In a comb busbar for six two-pole breakers, this conductor links the neutral terminals. It lies in a 1.65 mm housing slot centred 5.8 mm in front of the terminals' plane. With heights from the breakers' tops, a divider 4.2 mm wide stands behind the slot; its foot is at 1.5 mm, with 1.2 mm corner radii, and a 0.7 mm recess above a ledge at 4.8 mm. Pins are 4 × 1.5 mm and reach 11.5 mm down, the first 99 mm left of the housing's middle, then every 36 mm. End stops are 105 mm from the middle; there the line copper behind the divider spans 13.8 to 16.8 mm. Sawn ends need a 6.3 mm surface path to that top edge, over a barrier 2.5 mm wide and 17.3 mm high. Expect 100 A, 3 W at most warm, and a 50 N push or pull; 200,000 a year.

The pins stand 5.7 mm behind the spine, so each tooth of this 1.5 mm ETP copper stamping is bent twice through 90°. It crosses in the only space there is, between the breakers' tops and the divider's foot.

The inside radius is 1.2 mm, which seats on the foot and lets it take the push. Between the bends 1.8 mm stays flat, and there the tooth narrows from 8 mm, or 6 mm at the end tooth, to 4 mm. The last bend runs out 1.2 mm below the breaker's top, so entry must be tried in real terminals.

The spine spans 3.8 to 14.5 mm: 16 mm², or 1.9 W cold and 2.4 W warm over 180 mm. A higher top edge would shorten the path over the barrier, which is 6.3 mm as drawn, without margin.

Tails 3 mm tall continue the lower edge to 0.25 mm from the stops, 7 mm below the line copper. Six half-sheared pegs, 0.6 mm high, catch on the ledge against the pull.

The part in build123d (millimetres):

```python
"""Neutral bar. The bar in the front slot. Its teeth are cranked under the divider into the plane of the line pins.

z = 0 is the breakers' tops; y = 0 is the middle of the spine's thickness, and the terminals' plane is at y = 5.7.
"""

from math import radians, tan
from build123d import *

MODULE, MODULES = 18, 12
PIN_W, STRIP, PIN_L = 4, 1.5, 11.5
TIP_H, TIP_ANGLE, TIP_R = 1.3, 30, 2.5
CORNER_R = STRIP / 2
BAR_SPACING = 5.7
NEUTRAL_Z, NEUTRAL_TOP = 3.8, 14.5  # the neutral spine, 16 mm2, set lower for creepage over a sawn roof
RELIEF_W, RELIEF_H, RELIEF_ANGLE = 16.5, 2.2, 30  # for the line bar only: this bar has no reliefs
NECK_W = 8
BEND_R, CRANK_Z = 1.2, 0  # the cranks cross just inside the mouth; their last bend runs out in the terminal's entry
PEG_D, PEG_H, PEG_Z = 3, 0.6, 6.5  # half-sheared at the root of each tooth, they snap in over the ledge
TAIL_W, END_PLAY = 3, 0.25  # a tail at each end of the spine, and its play to the housing's end stop
NEUTRAL_TAIL_Z = NEUTRAL_Z
BAR_L = (MODULES - 1) * MODULE + PIN_W
TEETH = [(PIN_W - BAR_L) / 2 + i * MODULE for i in range(0, MODULES, 2)]
TAPER_H = (NECK_W - PIN_W) / 2
PEGS = [TEETH[0] + TAPER_H / 2, *TEETH[1:]]
CRANK_FLAT = BAR_SPACING - 2 * BEND_R - STRIP
CRANK_END, CRANK_TOP = CRANK_Z - BEND_R, CRANK_Z + STRIP + BEND_R
LENGTH = 210
HEIGHT = 18
OVER_TAILS = LENGTH - 2 * END_PLAY
STANDING = (Align.CENTER, Align.MIN)


def spine(top, bottom, neck_z, tail_z, reliefs=()):
    """A bar down to where its necks end, with the pegs toward +y. The cut-off trims the first neck."""
    with BuildPart() as bar:
        with BuildSketch(Plane.XZ) as blank:
            with Locations((0, bottom)):
                Rectangle(BAR_L, top - bottom, align=STANDING)
            with Locations([(x, neck_z) for x in TEETH]):
                Rectangle(NECK_W, bottom - neck_z, align=STANDING)
            for x in reliefs:
                with Locations((x, bottom)):
                    Trapezoid(RELIEF_W, RELIEF_H, RELIEF_ANGLE, align=STANDING, mode=Mode.SUBTRACT)
            Rectangle(BAR_L, HEIGHT, align=STANDING, mode=Mode.INTERSECT)
            fillet([v for v in blank.vertices() if v.Y > neck_z + CORNER_R and abs(v.X) < BAR_L / 2 - CORNER_R], CORNER_R)
            with Locations((0, tail_z)):
                Rectangle(OVER_TAILS, TAIL_W, align=STANDING)
            roots = blank.vertices(Select.LAST).filter_by_position(Axis.Y, bottom + CORNER_R, top - CORNER_R)
            fillet([v for v in roots if abs(v.X) < BAR_L / 2 + CORNER_R], CORNER_R)
        extrude(amount=STRIP / 2, both=True)
        for face, mode in ((-STRIP / 2, Mode.ADD), (STRIP / 2, Mode.SUBTRACT)):
            with BuildSketch(Plane.XZ.offset(face)):
                with Locations([(x, PEG_Z) for x in PEGS]):
                    Circle(PEG_D / 2)
            extrude(amount=-PEG_H, mode=mode)
    return bar.part


def pins(top):
    """The outlines of one pole's pins, with their lead-in tips."""
    with BuildSketch() as row:
        side, tip = PIN_W / 2, PIN_W / 2 - TIP_H * tan(radians(TIP_ANGLE))
        flank = [(tip, -PIN_L), (side, TIP_H - PIN_L), (side, top)]
        with Locations([(x, 0) for x in TEETH]):
            Polygon(*flank, *[(-x, z) for x, z in reversed(flank)], align=None)
        fillet(row.vertices().group_by(Axis.Y)[1], TIP_R)
        fillet(row.vertices().group_by(Axis.Y)[0], CORNER_R)
    return row.sketch


upper = Axis((0, STRIP / 2 + BEND_R, CRANK_TOP), (1, 0, 0))
lower = Axis((0, BAR_SPACING - STRIP / 2 - BEND_R, CRANK_END), (1, 0, 0))
with BuildPart() as bar:
    add(spine(NEUTRAL_TOP, NEUTRAL_Z, CRANK_TOP, NEUTRAL_TAIL_Z))
    revolve(bar.faces().group_by(Axis.Z)[0], upper, 90)
    with BuildSketch(Plane.XY.offset(CRANK_Z)):
        flank = [(NECK_W / 2, -CRANK_FLAT / 2), (PIN_W / 2, CRANK_FLAT / 2)]
        with Locations([(x, BAR_SPACING / 2) for x in TEETH]):
            Polygon(*flank, *[(-x, y) for x, y in reversed(flank)], align=None)
        Rectangle(BAR_L, HEIGHT, mode=Mode.INTERSECT)
    extrude(amount=STRIP)
    with BuildSketch(Plane.XY.offset(CRANK_END)):
        with Locations([(x, BAR_SPACING) for x in TEETH]):
            Rectangle(PIN_W, STRIP)
    revolve(axis=lower, revolution_arc=90)
    with BuildSketch(Plane.XZ.offset(-BAR_SPACING)):
        add(pins(CRANK_END))
    extrude(amount=STRIP / 2, both=True)

result = bar.part
```
